- Keeps a petrol tank in its cradle on rough slopes up to 40°.
- Datum: middle of the tank's floor; x aft, y across.
- Tank: 112 mm in x, 400 in y, 175 high; 6.1 kg full. Its size varies by a few millimetres.
- On top, the filler cap starts at x −3 and all other fittings lie aft of it.
- Sponge pads go between: 10 mm thick on top, to be squeezed to 7; 4 mm at each end, to be squeezed to 3.
- The cradle stops the tank in x. Its flat floor reaches to y ±230 and accepts M5 screws from above.
- Loads: 120 N upward on bumps, 40 N sideways on a slope.
- Tank must come out for service. 300 a year.

The strap must hold down and also stop the tank in y, so I fold a hat shape over it instead of using a flexible band. It is S235 sheet, 4 mm thick and 25 mm wide, laser-cut, with four bends, and powder coated.

Inside it measures 406 mm by 182 mm. That is the tank plus 3 mm at each end and 7 mm on top, so the pads are squeezed as asked and take up the tank's tolerance. At 25 mm wide it fits on the tank's forward half, clear of the filler cap.

The feet are 21.5 mm long, with 5.5 mm holes at y ±220.5 for one M5 screw each. The screws are 10 mm long, for 4 mm of foot and 4 mm of floor and nut. On a bump each foot bends with 60 N over 13 mm to the screw's head: 0.78 N·m / 66.7 mm³ = 12 MPa.

The top band sets the thickness. In 1.5 mm DC01 it is too weak: even if its corners don't turn, the tank's 120 N along it gives 120 N × 406 mm / 12 = 4.1 N·m, or 430 MPa, and DC01 yields at 280 MPa at most, so the band bows up and lets the tank jump. The 4 mm S235 holds even with corners that turn freely and the whole load at the middle: 120 N × 406 mm / 4 = 12.2 N·m, and 12.2 N·m / 66.7 mm³ = 183 MPa, of 235.

Sideways, the top band ties both legs together. Its stiffness that way is to be tried on a tilted bench.

The model, in OpenSCAD:

```openscad
/*
Tank strap.

Its length runs along x here, which is the brief's y. The origin lies on the cradle's floor
under the strap's middle, 25 mm ahead of the brief's datum.
*/

$fn = 96;

STRAP_W = 25;
STRAP_T = 4;  // S235; the top band bears the tank's jumps
STRAP_FOOT = 21.5;
PAD_GAP = 7;
STRAP_PLAY = 3;
TANK = [112, 400, 175];
CLEAR_M5 = 5.5;

TANK_SPAN = TANK[1] + 2 * STRAP_PLAY;
span = TANK_SPAN;
height = TANK[2] + PAD_GAP;

x = span / 2;
foot = span / 2 + STRAP_T + STRAP_FOOT;
screw_x = foot - 8;

margin = 20;
eps = 1;

// The area under one face of the sheet, with its top and foot bends rounded.
// It runs past the feet by margin.
module under(gap, r_top, r_foot) {
    offset(r = r_top) offset(delta = -r_top)
        offset(r = -r_foot) offset(delta = r_foot)
            union() {
                translate([-foot - margin, -margin])
                    square([2 * (foot + margin), margin + gap]);
                translate([-x - gap, -margin])
                    square([2 * (x + gap), margin + height + gap]);
            }
}

// The section of the folded sheet, with inner bend radius r.
module folded(t, r) {
    intersection() {
        difference() {
            under(t, r + t, r);
            under(0, r, r + t);
        }
        translate([-foot, -eps])
            square([2 * foot, height + t + 2 * eps]);
    }
}

difference() {
    rotate([90, 0, 0])
        linear_extrude(height = STRAP_W, center = true)
            folded(STRAP_T, STRAP_T);

    for (s = [-1, 1])
        translate([s * screw_x, 0, 0])
            cylinder(d = CLEAR_M5, h = 10, center = true);
}
```
